- Keeps a 1.57 mm circuit board from bowing under a sprung heat sink.
- Load: two springs pull the board up with 13 N each, at (44.5, 20.8) and (75.2, 64.8); the chip midway between them is pushed down with 26 N. Positions are x from the board's bracket end and y from its fingers' edge.
- Board: 152.4 mm long, with a bending stiffness of 0.36 x 10⁶ N·mm² along x. Four plated holes of 2.3 mm at x 21.5, 55.5, 99 and 139; y 17.28, 16.52, 17.28 and 16.52 in turn.
- Signal lanes cross beneath. Nothing may touch the board more than 2.5 mm from a hole's centre in x.
- The heat sink's side is at y 17.95. Parts may stand 14.47 mm above the board and 2.67 mm below it.
- It must stay upright by itself until it is soldered.
- Air blows along x.
- Quantity: 200,000 a year.

Bending stiffness grows with the cube of height, and there is height to spare but little width. So this is a flat steel blank stood on edge: 130.5 mm long, 1 mm thick and 9.9 mm tall. Its stiffness is 210,000 x 9.9³ / 12 = 17 x 10⁶ N·mm², some 47 times the board's own. On edge along x, it also lies in line with the air.

DC01 blanked from strip needs no bends, and tin plating lets the legs take solder. Four shoulders, each 4 mm wide, carry the bar 0.6 mm above the lanes.

The legs are 1.6 mm wide. Because the holes lie 0.38 mm to either side of the bar in turn, a leg's far corners reach 1.19 mm from the hole's centre, against a radius of 1.15. That slight pinch holds the bar upright for soldering. The legs end 1.2 mm below the board.

The part in CadQuery (millimetres):

```python
"""Stiffener. x from the board's bracket end, y up from the board's upper face, z through the bar's thickness, toward the fingers."""

import cadquery as cq

BAR_X = (16, 146.5)
BAR_H = 10.5
BAR_T = 1
BAR_R = 1
BAR_LEG_X = (21.5, 55.5, 99, 139)
BAR_LEG_W = 1.6
BAR_LEG_L = 2.8
BAR_FOOT_W, BAR_LIFT = 4, 0.6  # shoulders hold the bar off the lanes that pass under it

bar = (
    cq.Workplane("XY", origin=(BAR_X[0], BAR_LIFT, 0))
    .box(BAR_X[1] - BAR_X[0], BAR_H - BAR_LIFT, BAR_T, centered=False)
    .edges("|Z")
    .fillet(BAR_R)
)

feet = (
    cq.Workplane("XY")
    .pushPoints([(x, 0) for x in BAR_LEG_X])
    .box(BAR_FOOT_W, BAR_H / 2, BAR_T, centered=(True, False, False))
)

legs = (
    cq.Workplane("XY")
    .pushPoints([(x, -BAR_LEG_L) for x in BAR_LEG_X])
    .box(BAR_LEG_W, BAR_LEG_L + BAR_LIFT, BAR_T, centered=(True, False, False))
    .edges("|Z and <Y")
    .fillet(0.6)
)

result = bar.union(feet).union(legs)
```
